This sliding tube is the piston and rod of a 50 mm air feed and carries a drill spindle inside; heights count from the upper stop face. The cylinder, 58 mm in bore, reaches from 0 to −72, with air entering the stop face through a 2.5 mm hole 27.6 mm off the axis; 40 mm bushes guide from +7 to +27 and −139 to −179, with rod seals between them and the cylinder, and a spring 48 mm across pushes up from below. Two bearings, 15 × 32 × 9, have their outer faces at +102 and −215, and the spindle between them is 18 across; cone-point screws clock a guide plate at +89 and a tool head at −202, the latter 97° and 277° anticlockwise from the former, seen from above. Air at 6 bar pushes with 830 N, and two are made a year.

Rod, piston and spindle housing are one piece, so they share one axis and no joint can loosen. It is turned from solid C45 bar, 317 long, and drilled through: hollow bar of this size has too wide a bore to leave the bearings' shoulders. The rod is ground and hard chromed, since seals and bushes run on it.

The cylinder is 72 long and the stroke 50, so the collar is 22 high. Its top 3 mm are only 53 across: at the upper stop they leave the air hole open, so pressure reaches the piston at once. Below, the piston is 57.8 across, with a groove for a 3 mm O-ring.

The bore between the bearings is 22. That clears the 18 mm spindle and leaves a shoulder 5 wide for each outer ring. The lower seat is 9 deep and tight, and locates the spindle. The upper one is 10 deep and free, so the spindle can grow with heat.

Countersunk dimples take the screws' points, so the guide plate always returns to the same angle. The head's two dimples lie opposite each other, so it can also go on half a turn round, where its two tools only change places.

CAD program (build123d, mm):

```python
"""Quill. Rod and piston of the drill's feed cylinder in one. z points up, and z = 0 lies 18 below the upper stop face."""

import math
from build123d import *

UP = (0, 0, 1)
RIGHT = (1, 0, 0)
FRONT = (0, -1, 0)
HANG = (Align.CENTER, Align.CENTER, Align.MAX)
CUT = Mode.SUBTRACT
BOTH = (-1, 1)
CORNERS = [(-1, -1), (1, -1), (1, 1), (-1, 1)]
LEAD_IN = 0.5
O_RING = {2: (2.6, 1.6), 3: (3.6, 2.4)}  # ISO 3601: a cord's groove, wide and deep
RUNNING = 0.04  # comes off a shaft that slides
SNUG = 0.01
CHROME = 0.02  # hard chrome, a side: what is plated is drawn and ground so much under its fit
DIMPLE = 6  # takes the cone point of an M8 set screw
UNITS = {"drill": (210, 0, 1214, 23), "tap": (90, -90, 1232, 44)}  # station, turn of the stand, top of the clamp, turn of the unit
OVERRUN = {"drill": 0, "tap": 1}  # free travel beyond each end of the stroke: air may run onto a stop, a lead screw may not
CYLINDER_TOP = 18
CYLINDER_BORE = 58
PISTON_LOW = -4
PISTON_TOP = 15
PISTON_RING = 6
QUILL_D = 40
QUILL_LOW = -197
QUILL_TOP = 120
QUILL_BORE = 22
QUILL_ROD = QUILL_D - RUNNING - 2 * CHROME
QUILL_STOP = 53
DOG_T = 14
DOG_TOP = 114
BALL_D = 32
BALL_W = 9
BALL_FLOAT = 1
NECK_TOP = -169
HEAD_TOP = -199


def facing(way, *points, along=None):
    """Places at the points, with z along way; y is upright on a wall."""
    across = along or (RIGHT if abs(way[2]) > 0.99 else Vector(UP).cross(Vector(way)))
    return [Plane(point, x_dir=across, z_dir=way).location for point in points]


def wall(way, point, along=None):
    return facing(way, point, along=along)[0]


def within(frames, places):
    """Places given in a frame, or in each of several."""
    return [frame * place for frame in (frames if isinstance(frames, list) else [frames]) for place in places]


def disc(diameter, z0, z1, mode=Mode.ADD):
    with Locations((0, 0, (z0 + z1) / 2)):
        Cylinder(diameter / 2, abs(z1 - z0), mode=mode)


def outline(corners, plane=Plane.XZ):
    with BuildSketch(plane) as sketch:
        Polygon(*corners, align=None)
    return sketch.sketch


def half_section(outside, inside=(), lead=LEAD_IN):
    """A turned piece from its steps (diameter, from, to) in rising z, with a lead-in on every outer corner."""
    def side(steps, sign):
        corners = []
        for k, (d, z0, z1) in enumerate(steps):
            for z, inward, other in ((z0, 1, k - 1), (z1, -1, k + 1)):
                proud = not 0 <= other < len(steps) or sign * (d - steps[other][0]) > 2 * lead
                broken = [(d / 2 - sign * lead, z), (d / 2, z + inward * lead)][::inward]
                corners += broken if proud and d and lead else [(d / 2, z)]
        return corners
    return outline(side(outside, 1) + side(inside or [(0, outside[0][1], outside[-1][2])], -1)[::-1])


def drilled(diameter, depth, places, blind=False):
    with Locations(*places):
        disc(diameter, -depth, 0, CUT)
        if blind:
            with Locations((0, 0, -depth)):
                Cone(0, diameter / 2, diameter / 2 * math.tan(math.radians(20)), align=HANG, mode=CUT)


def dimpled(places):
    """A pilot hole with the jig drill's point, countersunk."""
    drilled(2.5, 4, places)
    with Locations(*places):
        Cone(0, DIMPLE / 2, DIMPLE / 2, align=HANG, mode=CUT)
        with Locations((0, 0, -4)):
            Cone(0, 1.25, 0.75, align=HANG, mode=CUT)


def ring_groove(diameter, cord, z):
    width, depth = O_RING[cord]
    return outline([(diameter / 2 - (a < 0) * depth, z + b * width / 2) for a, b in CORNERS])


HEAD_TURNS = {name: station + 90 - turn for name, (station, _, _, turn) in UNITS.items()}
DOG_SCREW = facing(FRONT, (0, -QUILL_ROD / 2, DOG_TOP - DOG_T / 2))
DOG_SHIFT = {name: Pos(0, 0, overrun) for name, overrun in OVERRUN.items()}  # the dog is the guide plate; on this quill its shift is 0
NECK_SCREWS = [wall((0, a, 0), (0, a * QUILL_ROD / 2, (NECK_TOP + HEAD_TOP) / 2)) for a in BOTH]


def stop_faces(name):
    """The lower and the upper face of a quill's collar."""
    return PISTON_LOW + OVERRUN[name], CYLINDER_TOP - OVERRUN[name]


name = "drill"

upper, (low, top) = QUILL_TOP - BALL_W - BALL_FLOAT, stop_faces(name)
with BuildPart() as quill:
    revolve(half_section([(QUILL_ROD, QUILL_LOW, low), (CYLINDER_BORE - 0.2, low, PISTON_TOP), (QUILL_STOP, PISTON_TOP, top), (QUILL_ROD, top, QUILL_TOP)],
                         [(BALL_D - SNUG, QUILL_LOW, QUILL_LOW + BALL_W), (QUILL_BORE, QUILL_LOW + BALL_W, upper), (BALL_D, upper, QUILL_TOP)]), Axis.Z)
    if name == "drill":
        revolve(ring_groove(CYLINDER_BORE - 0.2, 3, PISTON_RING), Axis.Z, mode=CUT)
    dimpled(within(DOG_SHIFT[name], DOG_SCREW) + within(Rot(0, 0, HEAD_TURNS[name]), NECK_SCREWS))  # they clock the dog and the head

result = quill.part
```
